A micro servo hangs by this cover in a 23.5 x 12.5 mm panel opening, on two 2 mm screws 27.8 apart, with the panel face at z = 16.2; from z = 16.0 it closes a 23.0 x 12.4 case, whose lip (20.6 x 10.0, 1.0 high) enters it, and takes four 1.0 mm screws (20.2 x 9.6 pattern) whose tips reach z = 20.9. At x = -5.4 turn a gear of radius 5.01 (z 17.3 to 18.3) and the output gear, radius 4.78 up to z = 24.7, then a 4.9 journal that brings 42 N sideways and passes out below a horn at z = 26.9; at x = 0.6 a 1.2 axle ends at z = 26.0, carrying a gear of radius 4.82 up to z = 20.5, then 1.94 up to 24.85. Two nubs on the output gear (radius 3.55 to 4.75, z 24.7 to 25.7, at 144 to 172 degrees either side of +x) must be stopped after 92 degrees each way, with 38 N; 500,000 a year.

The cover is housing, mounting, output bearing and end stop in one, so I mould it in ABS, with the journal's bore and the axle's socket formed by the same mould half to hold their distance.

A tower with 1.0 mm walls rises over the output gear, with a lobe over the axle. From its roof hangs a sleeve with a 5.0 mm bore, 1.95 mm long: 42 / (4.9 x 1.95) = 4.4 MPa. Lugs between sleeve and wall, at 24 to 52 degrees each side, meet the nubs on about 1.2 x 0.9 mm, 35 MPa, which needs a test.

The side walls are eased to radius 5.21 where the 5.01 gear passes. Above that easing the end wall's draft alone would bring it in to x = -10.35, while the tower's room over it reaches -10.40: a lip of 0.05 that would catch on the core. So that wall is eased too, from radius 5.05 at z = 18.7 to 5.03 at z = 21.0, which leaves it 1.02 mm thick. The ears are 2.2 mm thick, with pockets 1.0 deep to avoid sinks, and their 2.0 mm holes are slotted to the tips so that they can spread. The case screws form their own thread in 0.8 mm pilots, 5.6 deep.

CAD program (CadQuery, mm):

```python
"""Top cover. Origin: in the middle of the servo's underside, 16.0 below this cover's rim."""

from math import cos, radians, sin, tan
import cadquery as cq

LENGTH, WIDTH, CORNER_R = 23.0, 12.4, 0.6
WALL = 1.1
DRAFT, EDGE_R = 0.6, 0.3
TOP_SEAM = 16.0
SHOULDER = 22.7
TOWER_TOP = 26.9
TOWER_R, TOWER_WALL, LOBE_R, LOBE_WALL = 6.0, 1.0, 3.05, 0.9
FIT, LEAD_IN = 0.1, 0.2  # play a side between case parts, and the chamfer at mouths
BOSS_BLEND = 0.8
MARK_D = 1.8
MARK_DEPTH = 0.1
MARK_X = 7.2
EAR_SPAN, EAR_WIDTH, EAR_Z, EAR_THICK = 32.4, 11.8, 16.2, 2.2
EAR_PITCH, EAR_HOLE, EAR_SLOT = 27.8, 2.0, 1.1
EAR_RIM, EAR_POCKET = 1.1, 1.0
SCREW_PITCH = (20.2, 9.6)
BOSS_R = 1.1
CLEARANCE_D, PILOT_D, PILOT_DEPTH = 1.1, 0.8, 5.6

GEAR_2_TIP_D = 10.02
OUTPUT_X = -5.4
AXLE_X = OUTPUT_X + 0.4 * (7 + 23) / 2  # module 0.4, 7 and 23 teeth
JOURNAL_PLAY = 0.1
FLOAT, WHEEL_GAP, TIP_ROOM = 0.05, 0.2, 0.2  # at each of a stack's three thrust faces, between wheels, and to the wall
GEAR_1_FACE, GEAR_2_FACE, GEAR_3_FACE = 0.9, 1.0, 2.0
OUTPUT_FACE = 4.0
GEAR_1_Z = TOP_SEAM + WHEEL_GAP
GEAR_2_Z = GEAR_1_Z + GEAR_1_FACE + WHEEL_GAP
GEAR_3_Z = GEAR_2_Z + GEAR_2_FACE + WHEEL_GAP
OUTPUT_Z = GEAR_3_Z + GEAR_3_FACE + WHEEL_GAP
WHEEL_TOP = OUTPUT_Z + OUTPUT_FACE
SOCKET_Z = WHEEL_TOP + WHEEL_GAP
AXLE_D = 1.2
AXLE_Z = 13.6
AXLE_LENGTH = 12.4
AXLE_BOSS_D, AXLE_PRESS = 2.4, 0.02  # the axle's top is pressed into a socket in this cover
JOURNAL_D, SLEEVE_D = 4.9, 6.9  # it runs in a sleeve that hangs from the tower's roof, over 1.95 of length
LUG_FROM, LUG_TO = 24, 52  # the angles from +x


def level(z, x=0.0):
    return cq.Workplane("XY", origin=(x, 0, z))


def rounded(length, width, r):
    return cq.Sketch().rect(length, width).vertices().fillet(r)


def room():
    """The room inside the walls and the four screw bosses."""
    x, y = SCREW_PITCH[0] / 2, SCREW_PITCH[1] / 2
    # Each circle starts on its outer side, clear of the room's edge
    bosses = [
        cq.Location((side * x, end * y, 0), (0, 0, 1), turn)
        for side, turn in ((1, 0), (-1, 180))
        for end in (1, -1)
    ]
    return (
        cq.Sketch()
        .rect(LENGTH - 2 * WALL, WIDTH - 2 * WALL)
        .push(bosses)
        .circle(BOSS_R, mode="s")
        .reset()
        .vertices()
        .fillet(BOSS_BLEND)
    )


def tower(inset=0.0):
    """The tower over the output gear, with its lobe over the axle."""
    return (
        cq.Sketch()
        .push([(OUTPUT_X, 0)])
        .circle(TOWER_R - inset)
        .push([cq.Location((AXLE_X, 0, 0), (0, 0, 1), 180)])
        .circle(LOBE_R - inset * LOBE_WALL / TOWER_WALL)
        .reset()
        .clean()
        .vertices("<Y or >Y")
        .fillet(EDGE_R)
    )


def drafted(plan, z_from, z_to):
    """A plan extruded from z_from to z_to, narrowing by the mould's draft, its far edge rounded."""
    return (
        level(z_from)
        .placeSketch(plan)
        .extrude(z_to - z_from, taper=DRAFT)
        .faces(">Z")
        .edges()
        .fillet(EDGE_R)
    )


def ear_pockets():
    """Two under each ear, inside its rim and the wall round its hole."""
    return (
        cq.Sketch()
        .rect(EAR_SPAN - 2 * EAR_RIM, EAR_WIDTH - 2 * EAR_RIM)
        .rect(LENGTH + 0.4, WIDTH, mode="s")
        .rect(EAR_SPAN, EAR_SLOT + 2 * EAR_RIM, mode="s")
        .push([(-EAR_PITCH / 2, 0), (EAR_PITCH / 2, 0)])
        .circle(EAR_HOLE / 2 + EAR_RIM, mode="s")
        .reset()
        .vertices()
        .fillet(EDGE_R)
    )


def polar(r, angle):
    return r * cos(radians(angle)), r * sin(radians(angle))


def sector(plane, inner, outer, start, end):
    middle = (start + end) / 2
    return (
        plane.moveTo(*polar(inner, start))
        .lineTo(*polar(outer, start))
        .threePointArc(polar(outer, middle), polar(outer, end))
        .lineTo(*polar(inner, end))
        .threePointArc(polar(inner, middle), polar(inner, start))
        .close()
    )


def cone(bottom_r, top_r, height, x, z):
    return cq.Solid.makeCone(bottom_r, top_r, height, cq.Vector(x, 0, z))


def lead_in(d, x, z):
    """The chamfer at a hole's mouth, as a cone to take away."""
    return cone(d / 2 + LEAD_IN, d / 2 - LEAD_IN / 2, 1.5 * LEAD_IN, x, z)


roof, tower_roof = SHOULDER - WALL, TOWER_TOP - WALL
cover = drafted(rounded(LENGTH, WIDTH, CORNER_R), TOP_SEAM, SHOULDER)
cover = cover.union(drafted(tower(), roof, TOWER_TOP))

# Ears, with rounded upper edges, slotted holes and two pockets under each
cover = cover.union(drafted(rounded(EAR_SPAN, EAR_WIDTH, CORNER_R), EAR_Z, EAR_Z + EAR_THICK))
ear_ends = [(-EAR_SPAN / 2, 0), (EAR_SPAN / 2, 0)]
ear_holes = [(-EAR_PITCH / 2, 0), (EAR_PITCH / 2, 0)]
cover = cover.cut(level(EAR_Z).pushPoints(ear_holes).circle(EAR_HOLE / 2).extrude(EAR_THICK))
cover = cover.cut(level(EAR_Z).pushPoints(ear_ends).rect(EAR_SPAN - EAR_PITCH, EAR_SLOT).extrude(EAR_THICK))
cover = cover.cut(level(EAR_Z).placeSketch(ear_pockets()).extrude(EAR_POCKET))

# The gear room
cover = cover.cut(drafted(room(), TOP_SEAM, roof))
cover = cover.cut(drafted(tower(TOWER_WALL), roof - 2 * EDGE_R, tower_roof))

# The walls are eased where the tips of gear 2 pass
eased, height = GEAR_2_TIP_D / 2 + TIP_ROOM, GEAR_3_Z + WHEEL_GAP - TOP_SEAM
cover = cover.cut(cone(eased + height * tan(radians(DRAFT)), eased, height, OUTPUT_X, TOP_SEAM))

# The end wall is eased on up to the tower's room, 0.03 wider than that, or its draft would leave a lip that catches on the core
eased, height = TOWER_R - TOWER_WALL + 0.03, roof - 2 * EDGE_R - TOP_SEAM
cover = cover.cut(cone(eased + height * tan(radians(DRAFT)), eased, height, OUTPUT_X, TOP_SEAM))

# The output's bearing: a sleeve down to its wheel, whose end takes a pull on the horn
sleeve_end = WHEEL_TOP + FLOAT
cover = cover.union(level(sleeve_end, OUTPUT_X).circle(SLEEVE_D / 2).extrude(tower_roof - sleeve_end))

# From the sleeve to the wall, the lugs that the output gear's nubs meet
for start, end in ((LUG_FROM, LUG_TO), (-LUG_TO, -LUG_FROM)):
    lug = sector(level(WHEEL_TOP + FIT, OUTPUT_X), JOURNAL_D / 2, TOWER_R - TOWER_WALL / 2, start, end)
    cover = cover.union(lug.extrude(tower_roof - WHEEL_TOP - FIT))
cover = cover.cut(
    level(sleeve_end, OUTPUT_X).circle((JOURNAL_D + JOURNAL_PLAY) / 2).extrude(TOWER_TOP - sleeve_end)
)
cover = cover.cut(lead_in(JOURNAL_D + JOURNAL_PLAY, OUTPUT_X, sleeve_end))

# The axle's socket
cover = cover.union(level(SOCKET_Z, AXLE_X).circle(AXLE_BOSS_D / 2 + 0.1).extrude(tower_roof - SOCKET_Z))
cover = cover.cut(
    level(SOCKET_Z, AXLE_X)
    .circle((AXLE_D - AXLE_PRESS) / 2)
    .extrude(AXLE_Z + AXLE_LENGTH + 2 * FIT - SOCKET_Z)
)
cover = cover.cut(lead_in(AXLE_D - AXLE_PRESS, AXLE_X, SOCKET_Z))

# Pilot holes for the case screws
screw_places = level(TOP_SEAM).rarray(*SCREW_PITCH, 2, 2)
mouth = cone(CLEARANCE_D / 2, PILOT_D / 2, 1.5 * LEAD_IN, 0, 0)
cover = cover.cut(screw_places.circle(PILOT_D / 2).extrude(PILOT_DEPTH))
cover = cover.cut(screw_places.eachpoint(lambda place: mouth.moved(place), True))

# The dimple in the shoulder, over the motor
cover = cover.cut(level(SHOULDER - MARK_DEPTH, MARK_X).circle(MARK_D / 2).extrude(MARK_DEPTH))

result = cover
```
